This block moves the front axle of a rubber track along its beam, to tension the belt or slacken it for a change.

Take the axle's normal position as x 0, rearward positive, and the beam's mid-height as z 0. The beam is a box section, 46 mm high and 21 mm wide inside, open at x −45. The axle's M8 screw comes in sideways through a slot, at z +8, and clamps the block against the wall. An M10 jack screw, threaded over its full length but for up to 4.5 mm under the head, lies along the beam at z −8. Its tip rests at x 104, in a seat in a fixed stop whose face is at x 98, and the underside of its head stays at x −46.

Travel is 15 mm forward and 40 mm back. The belt pulls the axle rearward with up to 1,050 N. Slurry gets in. 400 a year.

The block must slide in a dirty box, push the axle forward and then act as the nut that clamps it. A piece of 304 flat bar, 40 × 20 mm, does all three after sawing, drilling and tapping. It leaves 1 mm of play across the beam and 3 mm above and below, so grit doesn't jam it.

Its length is 60 mm, centred on the axle. Run fully forward, its front face is then flush with the beam's open end and 1 mm short of the jack screw's head.

The M8 thread goes right through the 20 mm, at z +8. The M10 hole runs lengthwise at z −8, which leaves 6.5 mm of steel between the two. Only 20 mm of it is threaded, two diameters and ample for 1,050 N. The rear 35 mm is opened to 11 mm, which saves deep tapping and lets the screw pass freely.

The front 5 mm of the M10 hole is opened to 11 mm as well. The block has to come within 1 mm of the screw's head, and its thread binds where the screw's ends, up to 4.5 mm from the head. Tapped right to its front face, it could miss up to 3.5 mm of its forward travel. With the opening, its thread stays 6 mm from the head, at least 1.5 mm clear of that end.

CAD program (build123d, mm):

```python
"""Tension slide. x runs to the rear from the axle's normal position; z is measured from the floor, so the beam's mid-height is at 72."""

from build123d import *

CLEAR = {3: 3.4, 4: 4.5, 5: 5.5, 6: 6.6, 8: 9, 10: 11}  # clearance holes, ISO 273
BELT_T = 8
BLOCK_H = 12
IDLER_D = 120
IDLER_Z = BLOCK_H + BELT_T + IDLER_D / 2
BEAM_Z = 72
SLIDE_L = 60
SLIDE_H = 40
SLIDE_T = 20
JACK_Z = 64
JACK_THREAD = 20
JACK_RELIEF = 5  # the jack screw's thread ends up to 4.5 mm short of its head

with BuildPart() as slide:
    with Locations((0, 0, BEAM_Z)):
        Box(SLIDE_L, SLIDE_T, SLIDE_H)
    with Locations(Plane.XZ * Pos(0, IDLER_Z)):
        Hole(4)  # tapped M8
    with Locations(Plane.YZ.offset(SLIDE_L / 2) * Pos(0, JACK_Z)):
        CounterBoreHole(5, CLEAR[10] / 2, SLIDE_L - JACK_RELIEF - JACK_THREAD)  # tapped M10
    with Locations(Plane.ZY.offset(SLIDE_L / 2) * Pos(JACK_Z, 0)):
        Hole(CLEAR[10] / 2, JACK_RELIEF)  # from the front face

result = slide.part
```
